Two side strips of a small boat's towing frame must be kept parallel near their pivot, with 45 mm between their inner faces. The strips are 3 mm aluminium, each with a 3.2 mm hole 52 mm from the pivot, and an M3 x 8 screw comes through from outside. When the frame is folded, the flat top of a dome lies 5.6 mm from the line between these holes. If the 18 N tow hangs on one tip, 58 mm off the middle, it twists the frame with up to 1.0 N m. The frame dips in fresh water; 120 boats a year have one each.

A round bar with a tapped hole in each end does the job without nuts, which would stand out beyond the strips. It is cut from 8 mm 6061-T6 bar, then faced, chamfered and tapped in the lathe. Facing matters most: the 45 mm length and the square ends set the strips parallel.

The diameter is a balance. At 8 mm the bar passes the dome with 1.6 mm to spare. If it had to carry the whole 1.0 N m alone, the stress would be 1,040 / 49 = 21 MPa at the tapped end, which is low for this alloy, and the broad end faces resist rocking better than a thinner bar would.

The threads are 9 mm deep. The screw reaches 5 mm into them after passing the strip, so it never bottoms.

The part in CadQuery (millimetres):

```python
"""Frame spacer."""

import cadquery as cq

LEVER_X = 22.5
SPACER_D = 8


def turned(*profile):
    """A body of revolution about z from its (radius, z) corners."""
    return cq.Workplane("XZ").polyline(profile).close().revolve(360, (0, 0), (0, 1))


def tapped_hole(d, core, thread, depth):
    """A blind tapped hole down from z = 0, with the drill's point."""
    return turned((0, 0), (0, -depth - 0.3 * core), (core / 2, -depth), (core / 2, -thread), (d / 2, -thread), (d / 2, 0))


TIE_THREAD = 9  # M3 in both ends
d = SPACER_D
half = LEVER_X

hole = tapped_hole(3, 2.5, TIE_THREAD, TIE_THREAD + 2).translate((0, 0, half))

result = (
    cq.Workplane("XY")
    .circle(d / 2)
    .extrude(half, both=True)
    .faces("<Z or >Z")
    .edges()
    .chamfer(0.3)
    .cut(hole)
    .cut(hole.mirror("XY"))
)
```
